Grip the lower end of a fuse tube and carry the pivot of a hinged contact: that is this part's job. Datum: the tube's axis and its lower mouth.

- Tube: glass and epoxy, 28 mm outside, 5.5 mm wall. It must not slip or be crushed.
- Pivot pin, 3.7 mm, 45 mm behind the axis and 23.5 up.
- The contact's two ears straddle this part, with inner faces 20 mm apart. Its web stands 7 mm behind the pin, and the bends from web to ears, of 2 mm inside radius, reach from 4 mm below the pin downwards.
- This part must stop the contact both when it is straight, with its web parallel to the tube, and when it has folded by about 65 degrees.
- A link pulling up to 60 N, 40 mm from the pin, turns the contact against the first stop.
- Hot gas leaves the mouth; rain outside.
- 30,000 a year.

One strip of 2 mm S355, folded back on itself in front of the tube, makes both cheeks, so they stay in line. It is 32 mm high and starts 5 mm above the mouth. Each cheek has a trough that wraps 100 degrees of the tube, which spreads the squeeze over the wound wall.

Behind the tube the cheeks run 15 mm apart, 19 over the outside, which leaves the ears 0.5 mm of play a side. An M8 bolt 27.5 mm behind the axis, close to the tube, draws them together. A spacer 14 mm long on the bolt stops them after 1 mm, so the tube is gripped but the bolt's full pull can't crush it. Drawn in so, however, the cheeks are only 18 mm over the outside: the play grows to 1 mm a side, and the edges meet the contact's bends 0.4 mm later, 18 mm below the pin, so it stops about 1.3 degrees past parallel. The cheeks must be formed 16 mm apart and the spacer be 15 long, so that they end at 15 and 19.

The rear edge is straight and stands 6.3 mm behind the pin. It stops the contact in both positions, where the ears bend out of the web, so no separate stops are needed. The link's pull presses there with about 60 x 40 / 18 = 133 N, shared by two edges. A progressive die forms the troughs first and folds last; zinc follows.

CAD program (CadQuery, mm):

```python
"""Lower clamp. Its straight rear edge stops the lower contact, armed and folded.

The solid's z counts from its own lower edge, 5 mm above the tube's mouth.
"""

from math import cos, radians, sqrt, tan
import cadquery as cq

m8_hole = 9
tube_d = 28
clamp_t = 2
clamp_h = 32
lower_gap = 15
clamp_wrap = 100
lower_clamp_z = 5
lower_reach = 25
lower_bolt = cq.Vector(-27.5, 23.5)
knee = cq.Vector(-45, 23.5)
hinge = cq.Vector(-46.5, -11)
pin_hole = 4
contact_t, contact_r, ear_play = 2.5, 2, 0.5
trunnion_d = 16
web_top = -4
web_x = hinge.x - knee.x - trunnion_d / 2
ear_lift = contact_r - sqrt(contact_r**2 - (contact_r - ear_play) ** 2)  # the clamps' edges stop in the bends of the ears
knee_stop = web_x + contact_t + ear_lift

base = cq.Vector(0, lower_clamp_z)
pivot = knee - base
bolt = lower_bolt - base


def trough(y, tube_r, reach, foot_r, fold_r):
    """A block of half width y, swelling round the tube and ending at reach, with its bends rounded."""
    wrap = radians(clamp_wrap / 2)
    crown = tube_r / cos(wrap)
    foot = (crown - y) / tan(wrap)
    side = [(2 * pivot.x, y), (-foot, y), (0, crown), (foot, y), (reach, y)]
    section = (
        cq.Sketch()
        .polygon([*side, *[(x, -y) for x, y in reversed(side)], side[0]])
        .vertices(cq.selectors.BoxSelector((-tube_r, -y - 1, -1), (tube_r, y + 1, 1)))
        .fillet(foot_r)
        .reset()
        .vertices(">Y or <Y")
        .fillet(tube_r)
        .reset()
        .vertices(">X")
        .fillet(fold_r)
        .reset()
    )
    return cq.Workplane("XY").placeSketch(section).extrude(clamp_h)


# A strip folded at reach and troughed for the tube; its bolt draws it shut
outside = trough(lower_gap / 2 + clamp_t, tube_d / 2 + clamp_t, lower_reach, clamp_t, 2 * clamp_t)
inside = trough(lower_gap / 2, tube_d / 2, lower_reach - clamp_t, 2 * clamp_t, clamp_t)
strip = outside.cut(inside)

# The cheek's outline, with the holes for the bolt and the pin
rear = pivot.x + knee_stop
cheek = (
    cq.Sketch()
    .polygon(
        [
            (lower_reach, 0),
            (lower_reach, clamp_h),
            (bolt.x, clamp_h),
            (rear, pivot.y + 1.5 - web_top),
            (rear, 0),
            (lower_reach, 0),
        ]
    )
    .vertices(cq.selectors.NearestToPointSelector((bolt.x, clamp_h, 0)))
    .fillet(10)
    .reset()
    .vertices("<X")
    .fillet(1)
    .reset()
    .push([(bolt.x, bolt.y)])
    .circle(m8_hole / 2, mode="s")
    .reset()
    .push([(pivot.x, pivot.y)])
    .circle(pin_hole / 2, mode="s")
    .reset()
)

result = strip.intersect(cq.Workplane("XZ").placeSketch(cheek).extrude(tube_d, both=True))
```
